Design the piece that carries an encoder magnet on the end of a motor shaft. The magnet is a disc, 6 mm across and 2.5 thick, magnetised across its diameter. A chip on a fixed board reads it.

Take the shoulder near the shaft's end as datum. From there a steel stub, 5.96 mm across, runs 3.4 mm rearwards; the shoulder is 8 mm across. The magnet's outer face must lie 7 mm behind the shoulder, on the shaft's axis. The board's face is at 10 mm, and the chip stands in between.

At assembly the piece passes through a 16 mm hole, so keep it below 14 mm. It turns at 3,150 rpm in a dry, closed space and carries no load but its own. The field must reach the chip, not close through the holder. Yearly need: 3,000.

The holder surrounds the magnet, so it has to be non-magnetic; a steel wall would short the field from pole to pole. Brass C360 is that, and it turns quickly.

It is a plain sleeve, 9 mm across and 7 mm long. One end sits on the shaft's shoulder, and the other lies flush with the magnet, which puts the magnet's face at 7 mm. The 6 mm shaft bore is 3.7 mm deep, so the 3.4 mm stub ends 0.3 mm short and the shoulder alone sets the position. The magnet's pocket is 6.1 mm across and 2.5 mm deep. Both bores leave room for adhesive.

Between them stands a 0.8 mm land, the magnet's seat. The 4 mm hole through it lets air out as the holder is bonded to the stub. The shaft's bore is turned first, then the pocket from the other end.

The model, in build123d:

```python
"""Magnet holder.

Its z runs forward along the shaft's axis, from the magnet's outer face at 0 to the shaft's shoulder at 7.
"""

import math
from build123d import *

EDGE = 0.3  # broken edge
STUB_D = 6
HOLDER_D = 9
HOLDER_L = 7
SENSE_MAGNET = (6, 2.5)


def chamfered(contour):
    """The contour as plain (diameter, z) points, its chamfers worked out."""
    points = []
    for k, (d, z, *size) in enumerate(contour):
        if not size:
            points.append((d, z))
            continue
        for other in (contour[k - 1], contour[(k + 1) % len(contour)]):
            share = size[0] / math.hypot((other[0] - d) / 2, other[1] - z)
            points.append((d + (other[0] - d) * share, z + (other[1] - z) * share))
    return points


def half_section(contour):
    return Face(Wire.make_polygon([(d / 2, 0, z) for d, z in chamfered(contour)]))


MAGNET_POCKET = 6.1
MAGNET_HOLDER = [(MAGNET_POCKET, 0), (HOLDER_D, 0, EDGE), (HOLDER_D, HOLDER_L, EDGE), (STUB_D, HOLDER_L, EDGE), (STUB_D, SENSE_MAGNET[1] + 0.8), (4, SENSE_MAGNET[1] + 0.8), (4, SENSE_MAGNET[1]), (MAGNET_POCKET, SENSE_MAGNET[1])]

with BuildPart() as holder:
    revolve(half_section(MAGNET_HOLDER), Axis.Z)

result = holder.part
```
